The electronics of a driverless truck sit on one upright plate, and their looms cross in front of the units. Two rails, one above the other, hold those looms.

- Each rail is carried on two M6 posts, 606 mm apart, that stand 120 mm out from the plate. Take their axis as datum.
- Behind the lower rail, two of the plate's own M6 screws lie 592 mm apart and 28 mm below the datum. They must be reached with the rail in place; their heads are 10.5 mm wide.
- The hanging traction loom needs an M6 thread 20 mm left of centre and 18 mm below the datum.
- Cables of 3 to 10 mm are tied anywhere along the rail. A fitter may tug at its middle with 50 N.
- Dry, vibrating; 600 a year.

Cables leave the units at many places, so the rail offers tie points all along rather than a few clips. It is a flat strip of 5052 aluminium, 620 x 50 x 5 mm, laser cut in one pass.

Two rows of thirteen slots, each 24 x 8 mm, repeat every 40 mm. A tie can loop round the 16 mm bridge between neighbours or through both rows, for thin and thick bundles alike.

The 50 mm height carries the looms' weight edge-on. Forward it is softer: a tug of 50 N gives 7.6 N m at the middle, and the 34 mm left beside the slots see 53 MPa. It flexes by some 8 mm and springs back.

Two 14 mm holes let the plate's screws and their key pass through. Only the lower rail needs them, but with the same holes in both there is one part to stock. The loom's thread is tapped between the rows, clear of every slot.

The part in build123d (millimetres):

```python
"""Cable rail. The origin is the middle of its back, 18 mm below the posts' axis; Y is up, and Z points away from the electronics plate."""

from build123d import *

BAR_Z = (800, 1110)
LOOM_CLIP_REACH = 20
PLATE_T = 5
PLATE_SCREW_X = (-296, 296)
RAIL_Z = (810, 997)
RAIL_H = 50
RAIL_POST_X = 303
RAIL_EDGE = 7
TIE_PITCH = 40
SIDES, LEAD_IN = (1, -1), 0.5


def outline(corners):
    """A face through corners (x, y) or (x, y, radius)."""
    with BuildSketch(mode=Mode.PRIVATE) as sketch:
        with BuildLine():
            Polyline(*[c[:2] for c in corners], close=True)
        make_face()
        for c in corners:
            if len(c) > 2 and c[2]:
                fillet(sketch.vertices().sort_by_distance((c[0], c[1], 0))[0], c[2])
    face = sketch.sketch.face()
    return face if face.normal_at().Z > 0 else -face


def window(x0, y0, x1, y1, radius):
    return [(x0, y0, radius), (x1, y0, radius), (x1, y1, radius), (x0, y1, radius)]


def bore(d, length):
    """The room of a reamed hole from z = 0 up, with a lead-in at both ends."""
    r = d / 2
    return turned([(0, 0), (r + LEAD_IN, 0), (r, LEAD_IN), (r, length - LEAD_IN), (r + LEAD_IN, length), (0, length)])


def plate(corners, thickness, holes=(), windows=(), bores=()):
    """A flat piece on z = 0, with round holes (x, y, diameter), windows and reamed bores."""
    with BuildPart() as part:
        with BuildSketch():
            add(outline(corners))
            for opening in windows:
                add(outline(opening), mode=Mode.SUBTRACT)
            for x, y, d in holes:
                with Locations((x, y)):
                    Circle(d / 2, mode=Mode.SUBTRACT)
        extrude(amount=thickness)
        for x, y, d in bores:
            add(Pos(x, y) * bore(d, thickness), mode=Mode.SUBTRACT)
    return part.part


def turned(corners):
    """A round piece from its half section (radius, z)."""
    with BuildPart() as part:
        with BuildSketch(Plane.XZ):
            add(outline(corners))
        revolve(axis=Axis.Z)
    return part.part


half, high = RAIL_POST_X + RAIL_EDGE, RAIL_H / 2
ties = [window(x - 12, z - 4, x + 12, z + 4, 3) for x in range(-6 * TIE_PITCH, 6 * TIE_PITCH + 1, TIE_PITCH) for z in (-12, 12)]
holes = [(side * RAIL_POST_X, high - RAIL_EDGE, 6.6) for side in SIDES] + [(x, BAR_Z[0] - RAIL_Z[0], 14) for x in PLATE_SCREW_X]  # the plate's lower screws go in through the wide ones

result = plate(window(-half, -high, half, high, 6), PLATE_T, [*holes, (-LOOM_CLIP_REACH, 0, 6)], ties)
```
